A robot's 356 x 254 mm welded steel column stands on this piece, which joins it to a turntable and is the reference for rails that must be square to it within 0.5 mm over 2,280 mm; 150 a year. From the turning axis, the column spans x = -164 to 192 mm with 8 mm walls and four 19 mm gussets, which are welded to this piece and reach 98 mm out from the column's sides at x = 120 mm and from its back at y = ±97 mm, the turntable's face is a ring 496 to 618 mm across with M16 threads on 530 mm at 0, ±30, ±51, ±79, ±118 and ±137° and 12 mm dowels at radius 280 mm, at 40 and 160°, and a 130 mm square motor rises at x = 110 mm. An M12 buffer stud (-220, -14) and M6 bellows screws (-232, ±158) hold from above, M12 screws with 18 mm heads below, of a stop dog at (290, ±56) and a zero block at (-290, 0), must come out upward, and the column tips with 5 kN m.

The rails can only be as square as this face. The disc is plasma-cut from 19.05 mm S235 and welded on at that full thickness; its underside is faced to 17 mm on the welded column. If it were faced before, the welds on its top could warp it by tenths of a millimetre, and 0.5 mm over 2,280 allows only 0.5 x 618 / 2,280 = 0.14 mm across it. The 19.05 - 17 = 2.05 mm that come off are enough to clean up such a warp. The column can then be bolted down by it while the rail seats are milled. The model below is the disc as it is welded on, and what lies under z = 0 is faced off.

- The disc is 618 mm across, flush with the turntable's ring. Its eleven screws see at most about 4 x 5,000 / (11 x 0.53) = 3.4 kN each from tipping, little for M16.
- The window is 324 x 224 mm. It lies 4 mm behind the column's middle and ends at x = 180 mm, which leaves the motor 5 mm.
- One dowel hole is reamed. The other is a slot that points at it, so the dowels' spacing needn't be exact.
- Three 20 mm holes let the 18 mm screw heads out.
- Buffer and bellows threads are tapped right through.

The part in CadQuery (millimetres):

```python
"""Column foot, as it is welded on. On the welded column its underside is faced to z = 0, the datum from which the rail seats are milled, so they run along the turning axis."""

import math
import cadquery as cq

FIT = 0.03  # play of the second dowel across its slot
CLEAR = {3: 3.4, 4: 4.5, 5: 5.5, 6: 6.6, 8: 9, 10: 11, 12: 13.5, 16: 17.5, 20: 22}
THICK = 19.05  # stock plate, as it is welded on
FACED = 17  # thick plate, once it is faced
DOWEL = (12, 32)
TABLE_D = 620
DOG_X = 290
DOG_BOLT_Y = 56
DOG_ACCESS = 20
COLUMN_FRONT = -164
COLUMN_D = 356
COLUMN_X = COLUMN_FRONT + COLUMN_D / 2
FOOT_CIRCLE, FOOT_ANGLES, FOOT_WINDOW = 530, (0, 30, 51, 79, 118, 137), (324, 224)
LOW_BUFFER = (100, 100, 12, 35)
LOW_BUFFER_AT = (-220, -14)
BELLOWS_W = 288


def polar(r, angle):
    return r * math.cos(math.radians(angle)), r * math.sin(math.radians(angle))


FOOT_BOLTS = [polar(FOOT_CIRCLE / 2, a) for a in sorted({s * a for a in FOOT_ANGLES for s in (-1, 1)})]
FOOT_DOWELS = [polar(FOOT_CIRCLE / 2 + 15, a) for a in (160, 40)]  # clear of the gussets' welds
DOG_BOLTS = [(DOG_X, s * DOG_BOLT_Y) for s in (-1, 1)]
RIM_BOLTS = [*DOG_BOLTS, (-DOG_X, 0)]  # of the dog and the zero block
EAR_AT = [(COLUMN_FRONT - 68, s * (BELLOWS_W / 2 + 14)) for s in (-1, 1)]

window = (
    cq.Workplane("XY")
    .box(*FOOT_WINDOW, 3 * THICK)
    .edges("|Z")
    .fillet(14)
    .translate((COLUMN_X + 4, 0, 0))
)

# faced off after welding; the dowel hole's lead-in stays
r = DOWEL[0] / 2
dowel_hole = (
    cq.Workplane("XZ", origin=(*FOOT_DOWELS[0], 0))
    .polyline([
        (0, FACED - THICK - 1),
        (r + 0.5, FACED - THICK - 1),
        (r + 0.5, 0),
        (r, 0.5),
        (r, FACED + 1),
        (0, FACED + 1),
    ])
    .close()
    .revolve(360, (0, 0, 0), (0, 1, 0))
)

# The slot for the second dowel points at the first, so the holes' spacing needn't be exact.
first, second = FOOT_DOWELS
slot_angle = math.degrees(math.atan2(first[1] - second[1], first[0] - second[0]))

result = (
    cq.Workplane("XY", origin=(0, 0, FACED - THICK))
    .circle((TABLE_D - 2) / 2)
    .extrude(THICK)
    .faces(">Z")
    .workplane()
    .pushPoints([second])
    .slot2D(DOWEL[0] + 2, DOWEL[0] + FIT, slot_angle)
    .cutThruAll()
    .pushPoints(FOOT_BOLTS)
    .hole(CLEAR[16])
    .pushPoints(EAR_AT)  # bellows, M6
    .hole(6)
    .pushPoints([LOW_BUFFER_AT])
    .hole(LOW_BUFFER[2])
    .pushPoints(RIM_BOLTS)  # the screws of dog and zero block go in and out here
    .hole(DOG_ACCESS)
    .cut(window)
    .cut(dowel_hole)
)
```
